Design the top plate of a small classroom robot car (2,000 a year), on which users mount their electronics. Taking the car's middle as datum, with x forward, it rests on two flanges 35 to 50 mm either side of the centre line, with M3 threads at x −13 and 39, y ±41.5; the wheels, 81 mm across, turn 1.5 mm below it, 56 to 71 mm out, on an axle at x 9.5, and the only other support is a castor at x −66. It must take a computer (four M2.5 holes, 58 × 49) or a standard servo hung through it (body 40.4 × 20, holes 49.5 × 10), boards with M3 holes in rows 12.7 apart, an M6 toggle, an M8 charging socket and a 15 × 5.3 cable plug passed up from below. Loads are 0.5 kg, and 50 N by hand at the middle; the plate must stay within a 190 mm circle.

Everything here is an outline or a hole, so a flat laser-cut plate does the job: 5052-H32, 1.5 mm thick, anodised.

The hand load spans 83 mm between the screws, a moment of 50 × 83 / 4 = 1,040 N·mm. A strip 64 wide, less its five slots, sees 59 MPa and sags about 0.6 mm.

A 170 mm disc covers the wheels almost to their outer corners. The computer's holes centre on x −10, between axle and castor, because weight ahead of the axle makes the car easier to tip. Five cross slots, 3.4 wide and 12.7 apart, let M3 boards of different widths slide to fit.

The servo window is 41.2 × 21 at x −44. It reaches under the computer's place, so the user fits one or the other. Toggle and socket holes sit at the left rear, 16 mm apart, and an 8 × 18 slot at the right rear passes the plug. Arc slots near the rim take sensors.

CAD program (CadQuery, mm):

```python
"""Deck."""

import math

import cadquery as cq

SHEET = 1.5
PLATE_R = 85  # deck
CORNER_R = 2
ARC_W = 4  # arc slots for sensors, each as (radius, first angle, last angle)
INNER_ARC_R, OUTER_ARC_R = 63.5, 77
SHARED_ARCS = [(INNER_ARC_R, -30, 30), (OUTER_ARC_R, 24, 38), (OUTER_ARC_R, -38, -24), (OUTER_ARC_R, 139, 162), (OUTER_ARC_R, 198, 221)]
TAIL_ARC = (OUTER_ARC_R, 170, 190)
M3_CLEAR = 3.4
DECK_SCREWS = [(x, y) for x in (-13, 39) for y in (-41.5, 41.5)]
CROSS_X, CROSS_PITCH, CROSS_COUNT, CROSS_L = 11, 12.7, 5, 49  # slots for controller and servo boards
PAYLOAD_X = -10  # the load's place, between the axle and the castor
PI_HOLES, PI_HOLE = (49, 58), 2.7  # Raspberry Pi pattern about it, M2.5
LEAD_SLOT_AT, LEAD_SLOT = (-46, -24), (8, 18)  # passes the plug of the controller's lead
PAN_X = -44  # middle of the window for a standard pan servo
EAR_PITCH = (49.5, 10)
WINDOW, WINDOW_R = (41.2, 21), 0.8  # for a standard servo
SWITCH_AT = (-45, 55.5)
SWITCH_THREAD = 6
JACK_AT = (-45, 39.5)
JACK_THREAD = 8
PANEL_PLAY = 0.2


def polar(radius, angle, along=0):
    a = math.radians(angle)
    return (
        radius * math.cos(a) - along * math.sin(a),
        radius * math.sin(a) + along * math.cos(a),
    )


def arc_slot(radius, first, last):
    inner, outer = radius - ARC_W / 2, radius + ARC_W / 2
    middle = (first + last) / 2
    return (
        cq.Workplane("XY")
        .moveTo(*polar(outer, first))
        .threePointArc(polar(outer, middle), polar(outer, last))
        .threePointArc(polar(radius, last, ARC_W / 2), polar(inner, last))
        .threePointArc(polar(inner, middle), polar(inner, first))
        .threePointArc(polar(radius, first, -ARC_W / 2), polar(outer, first))
        .close()
        .extrude(SHEET)
    )


def rounded_window(place, size, radius):
    return (
        cq.Workplane("XY")
        .center(*place)
        .rect(*size)
        .extrude(SHEET)
        .edges("|Z")
        .fillet(radius)
    )


deck = cq.Workplane("XY").circle(PLATE_R).extrude(SHEET)
for arc in SHARED_ARCS + [TAIL_ARC]:
    deck = deck.cut(arc_slot(*arc))

deck = deck.cut(
    cq.Workplane("XY")
    .center(CROSS_X, 0)
    .rarray(CROSS_PITCH, 1, CROSS_COUNT, 1)
    .slot2D(CROSS_L + M3_CLEAR, M3_CLEAR, 90)
    .extrude(SHEET)
)
deck = (
    deck.faces(">Z")
    .workplane(origin=(PAYLOAD_X, 0, 0))
    .rarray(*PI_HOLES, 2, 2)
    .hole(PI_HOLE)
)
deck = deck.cut(rounded_window(LEAD_SLOT_AT, LEAD_SLOT, CORNER_R))
deck = deck.cut(rounded_window((PAN_X, 0), WINDOW, WINDOW_R))
deck = (
    deck.faces(">Z")
    .workplane(origin=(PAN_X, 0, 0))
    .rarray(*EAR_PITCH, 2, 2)
    .hole(M3_CLEAR)
)
deck = (
    deck.faces(">Z")
    .workplane(origin=(0, 0, 0))
    .pushPoints(DECK_SCREWS)
    .hole(M3_CLEAR)
)
for place, thread in ((SWITCH_AT, SWITCH_THREAD), (JACK_AT, JACK_THREAD)):
    deck = (
        deck.faces(">Z")
        .workplane(origin=(0, 0, 0))
        .pushPoints([place])
        .hole(thread + PANEL_PLAY)
    )

result = deck
```
